In a hand coffee mill, the crank's shaft runs in a bush that has to be held above the hole in the hopper's floor, with beans falling past on both sides. Design the piece that holds it.

Datum: top of the hopper's floor, on the shaft's axis.
- Floor: two tongues, 18 mm wide, reach inward along x to a radius of 15.8 mm. The rest of the middle is open.
- Fixing points: 2.9 mm tapping screws at x = ±18.5. Plastic pegs of 2.5 mm at (17.6, 5.4) and (−17.6, −5.4) stand 1.8 mm above the floor; they set the bush's centre, on which the burrs' alignment depends.
- Bush: an 8.8 mm seat, with a 10.5 mm shoulder that rests 20 mm above the floor. It is staked from below.

Loads: 150 N down the shaft, and 30 N sideways in any direction, 77 mm above the floor. Beans and their oil touch it. Yearly number: 50,000.

A strip bent into a hat shape leaves both long sides open for beans and gives two flat feet for the screws. It is DC01 steel, 2.28 mm thick and 18 mm wide like the tongues, made in a progressive die and plated with black nickel.

The legs stand 19 mm apart inside, which leaves room to stake the bush. The bends have a 1.2 mm inside radius. The feet end on a 45 mm circle.

Beside the bush's shoulder, the 150 N and the sideways push together bend the top with about 156 N × 5.4 mm. On 18 × 2.28 mm that is 54 MPa, well within soft steel.

Stamped and bent feet don't place a hole closely enough for the burrs. The 2.55 mm peg holes are therefore drilled after bending, in a jig that locates on the 8.85 mm bush hole. The screw holes, at 3.2 mm, have play and only clamp.

The model, in FreeCAD:

```python
"""Bridge."""

import math

import FreeCAD as App
import Part
from FreeCAD import Vector

SCREW_R, SCREW_HOLE = 18.5, 3.2
BRIDGE_L, BRIDGE_W, BRIDGE_H = 45, 18, 20
BRIDGE_T, BRIDGE_SPAN, BRIDGE_BEND = 2.28, 19, 1.2
PEG_X = 17.6
PEG_Y = 5.4
PEG_HOLE = 2.55
BUSH_HOLE = 8.85
HEAD_SCREWS = [(SCREW_R, 0), (-SCREW_R, 0)]
PEGS = [(PEG_X, PEG_Y), (-PEG_X, -PEG_Y)]

OUTER_BEND = BRIDGE_BEND + BRIDGE_T
LEG_X = BRIDGE_SPAN / 2 + BRIDGE_T  # outer face of a leg

TOP_BEND = (LEG_X - OUTER_BEND, BRIDGE_H - OUTER_BEND)  # bend centres, x and z
FOOT_BEND = (LEG_X + BRIDGE_BEND, OUTER_BEND)
FOOT_END = BRIDGE_L / 2 + 1  # past the round end, which trims it


def point(x, z):
    return Vector(x, -BRIDGE_W / 2, z)


def line(x1, z1, x2, z2):
    return Part.LineSegment(point(x1, z1), point(x2, z2)).toShape()


def bend(centre, radius, start):
    """Quarter circle from the start angle, in degrees."""
    points = []
    for angle in (start, start + 45, start + 90):
        a = math.radians(angle)
        points.append(
            point(centre[0] + radius * math.cos(a), centre[1] + radius * math.sin(a))
        )
    return Part.Arc(*points).toShape()


# Half the section of the bent sheet, mirrored to the other side
section = Part.Wire([
    line(0, BRIDGE_H, TOP_BEND[0], BRIDGE_H),
    bend(TOP_BEND, OUTER_BEND, 0),
    line(LEG_X, TOP_BEND[1], LEG_X, FOOT_BEND[1]),
    bend(FOOT_BEND, BRIDGE_BEND, 180),
    line(FOOT_BEND[0], BRIDGE_T, FOOT_END, BRIDGE_T),
    line(FOOT_END, BRIDGE_T, FOOT_END, 0),
    line(FOOT_END, 0, FOOT_BEND[0], 0),
    bend(FOOT_BEND, OUTER_BEND, 180),
    line(BRIDGE_SPAN / 2, FOOT_BEND[1], BRIDGE_SPAN / 2, TOP_BEND[1]),
    bend(TOP_BEND, BRIDGE_BEND, 0),
    line(TOP_BEND[0], BRIDGE_H - BRIDGE_T, 0, BRIDGE_H - BRIDGE_T),
    line(0, BRIDGE_H - BRIDGE_T, 0, BRIDGE_H),
])
half = Part.Face(section).extrude(Vector(0, BRIDGE_W, 0))
sheet = half.fuse(half.mirror(Vector(0, 0, 0), Vector(1, 0, 0))).removeSplitter()

# Round ends, with the seam of the cylinder turned clear of the feet
ends = Part.makeCylinder(BRIDGE_L / 2, BRIDGE_H)
ends.rotate(Vector(0, 0, 0), Vector(0, 0, 1), 90)

holes = [Part.makeCylinder(BUSH_HOLE / 2, BRIDGE_H)]
for x, y in HEAD_SCREWS:
    holes.append(Part.makeCylinder(SCREW_HOLE / 2, BRIDGE_H, Vector(x, y, 0)))
for x, y in PEGS:
    holes.append(Part.makeCylinder(PEG_HOLE / 2, BRIDGE_H, Vector(x, y, 0)))

bridge = sheet.common(ends).cut(holes).removeSplitter()

result = bridge
Part.show(result)
```
